- Trim for a robot's upper arm: it hides and seals a row of sixteen screw heads.
- It lies in a groove round the arm, 102.48 mm across at the floor, 9 mm wide and 0.76 mm deep. The arm is 104 mm across on both sides of it.
- The heads lie 0.25 mm below the groove's floor.
- It goes on last, from the side, when the arm is already whole. The arm widens to 119 mm toward both ends.
- A technician must be able to take it off and put it back.
- No load but hands and cleaning cloths. Dust and splashes. It is in full view.
- 300 pieces a year.

A closed ring can't get over the wider ends, so this one is a strip with a butt seam. It is cut from 5052-H32, rolled round and polished.

Thickness decides whether it survives fitting. To pass the arm sideways, the ring opens from a radius of about 52 mm to about 70 mm. At 0.76 mm thick that strains the surface by 0.19 %, about 135 MPa if it is opened evenly, under the alloy's yield of roughly 190. It then springs back, and can be fitted again.

The same 0.76 mm fills the groove. Peelable tape, 0.05 mm thick, holds the strip and seals the heads, and leaves it 0.05 mm proud. The width of 8.8 mm gives 0.2 mm of play in the groove. The strip covers 359.5° of the round, so the seam stands open by less than 0.5 mm. It goes at the back of the arm and between two heads, because a head under the seam would be open to dust and splashes.

The model, in OpenSCAD:

```openscad
// Upper arm ring.

$fn = 360;

STRIP = 0.76;
RING_W = 9;

waist = 104;
groove_r = waist / 2 - STRIP;

RING_PLAY = 0.2;
RING_BOND = 0.05;
RING_ARC = 359.5;

rotate_extrude(angle = RING_ARC)
    translate([groove_r + RING_BOND + STRIP / 2, 0])
        square([STRIP, RING_W - RING_PLAY], center = true);
```
